An operator in heat-proof gloves draws a press's heavy bed out and pushes it home by this part, a few hundred times a day, and may lean on it with 200 N. It mounts on the bed's vertical front face with two M8 screws from behind, 340 mm apart and 15 mm below the bed's top, which reach 14 mm beyond the face. With the press shut, a hot cover juts out 22 mm past that face, starting as little as 7 mm above the bed's top. We need 300 a year.

Gloved fingers have to fit behind the grip and stay away from the hot cover, so the distance from the face comes first. The bar's axis stands 60 mm out. That leaves 47 mm behind a 25 mm bar, and keeps the bar 25 mm further out than the cover's edge.

I bend it from solid 25 mm round mild steel. Solid bar takes a thread in each end, so no feet or welds are needed, and 25 mm fills a gloved hand. The two 30 mm bends leave 280 mm of straight grip, enough for both hands.

The bends also leave 30 mm of straight bar at each end. The M8 threads need 18.4 mm of that for the drill, with 16 mm of full thread for the 14 mm of screw. Drilling and tapping follow bending, so that both holes come out square to the bed's face.

Leaning on the bar with 200 N gives 200 × 60 = 12 Nm, shared by the two ends. Even on one end that is only 8 MPa in the bar. It is powder coated.

The model, in FreeCAD:

```python
"""Handle."""

import FreeCAD as App
import Part
from FreeCAD import Vector

HANDLE_D = 25
HANDLE_W = 340
HANDLE_OUT = 60
HANDLE_R = 30
HANDLE_THREAD = 8
HANDLE_TAP = 16
PITCH = {4: 0.7, 5: 0.8, 6: 1, 8: 1.25, 10: 1.5, 12: 1.75, 16: 2, 24: 3}
SIDES = (-1, 1)

X = Vector(1, 0, 0)
Z = Vector(0, 0, 1)


def drill_depth(d, depth):
    return round(depth + 1.5 * PITCH[d] + 0.5, 1)


bend_x = HANDLE_OUT - HANDLE_R
bend_y = HANDLE_W / 2 - HANDLE_R
path = Part.Wire([
    Part.makeLine(Vector(0, -HANDLE_W / 2, 0), Vector(bend_x, -HANDLE_W / 2, 0)),
    Part.makeCircle(HANDLE_R, Vector(bend_x, -bend_y, 0), Z, 270, 360),
    Part.makeLine(Vector(HANDLE_OUT, -bend_y, 0), Vector(HANDLE_OUT, bend_y, 0)),
    Part.makeCircle(HANDLE_R, Vector(bend_x, bend_y, 0), Z, 0, 90),
    Part.makeLine(Vector(bend_x, HANDLE_W / 2, 0), Vector(0, HANDLE_W / 2, 0)),
])
profile = Part.Wire([Part.makeCircle(HANDLE_D / 2, Vector(0, -HANDLE_W / 2, 0), X)])
handle = path.makePipeShell([profile], True, False)

# A blind thread in each end, with its core hole.
for s in SIDES:
    end = Vector(0, s * HANDLE_W / 2, 0)
    thread = Part.makeCylinder(HANDLE_THREAD / 2, HANDLE_TAP, end, X)
    core = Part.makeCylinder(
        (HANDLE_THREAD - PITCH[HANDLE_THREAD]) / 2,
        drill_depth(HANDLE_THREAD, HANDLE_TAP),
        end,
        X,
    )
    handle = handle.cut(thread).cut(core)

result = handle
Part.show(result)
```
